A sensor housing on a vehicle's roof has a camera looking backward through a 16 mm hole. The hole needs a weatherproof cover that the camera sees through, and that shows from outside as a dark strip.

The housing's rear face leans 3° and is flat over 144 mm of width and about 70 mm of height; beyond that it curves away. The hole is in the middle of the width, 46 mm above the housing's foot. Dark strips 27 mm high run along the other faces at the same level, and this one must line up with them. The lens ends just under the housing's surface. Sun, rain and a washing hose act on it, but no load. One per vehicle, 1,000 a year.

Clear sight and years of sun point to acrylic, here a tinted sheet 2 mm thick: dark from outside, yet the camera behind it still sees through. The laser leaves its edges smooth, so they need no polishing.

The height is 27 mm, to line up with the neighbouring strips. The length is 116 mm, which stops 14 mm short of the curves on either side. The pane can therefore stay flat and needs no hot bending. It laps the 16 mm hole by 5.5 mm above and below and by 50 mm at the sides, enough for a continuous glue line that keeps the hose out. The corners have a 3 mm radius, so that they do not chip or lift.

The model, in FreeCAD:

```python
"""Rear window."""

import FreeCAD as App
import Part
from FreeCAD import Vector

w, h, r = 116, 27, 3
t = 2

blank = Part.makeBox(w, h, t, Vector(-w / 2, -h / 2, 0))
corners = [e for e in blank.Edges if e.BoundBox.ZLength > t / 2]
result = blank.makeFillet(r, corners)

Part.show(result)
```
